Mirrors and cameras stand on a mast at each side of a truck's deck. We need the piece that fastens a mast to the deck's edge so that it can be taken off for transport.

Interfaces, from the middle of the deck's upright edge plate:
- The edge plate is 10 mm thick and 300 mm high, and can be reached from behind.
- The mast is a square post, 100 mm wide, standing upright against the outside. It passes the edge plate above and below.

Loads: mast and fittings weigh about 80 kg, with their centre 0.8 m above the datum, and shake at up to 2 g in any direction.

Use M16 bolts, as elsewhere on the deck. 60 a year.

The mast is welded to a flat plate, and the plate is bolted through the deck's edge. S355, 12 mm thick, is laser-cut with its two 17.5 mm holes in one operation.

The plate is 250 mm wide and 240 mm high, so it leaves 30 mm of the edge plate free above and below. The bolts stand 90 mm to each side of the middle, which leaves about 26 mm between the mast and a bolt's head for a socket.

At 2 g the moment is 80 x 19.62 x 0.8 = 1.26 kN m. Fore and aft, the bolts resist it as a pair 180 mm apart: 7 kN of shear each. Outward, the plate pivots on its lower edge, 120 mm under the bolts and so 0.92 m under the load's centre: 80 x 19.62 x 0.92 / 0.12 = 12 kN of pull, or 6 kN a bolt. Two M16 carry both easily.

The part in CadQuery (millimetres):

```python
"""Mast foot, drawn lying flat: y is up on the truck, z points outward, and z = 0 is the edge plate's outer face."""

import cadquery as cq

CLEAR = {8: 9, 12: 13.5, 16: 17.5, 20: 22, 24: 26, 30: 33}  # ISO 273 clearance holes
MAST_FOOT_T = 12

MAST_BOLTS = [(-90, 0), (90, 0)]

result = (
    cq.Workplane("XY")
    .rect(250, 240)
    .extrude(MAST_FOOT_T)
    .faces(">Z")
    .workplane(origin=(0, 0, MAST_FOOT_T))
    .pushPoints(MAST_BOLTS)
    .hole(CLEAR[16])
)
```
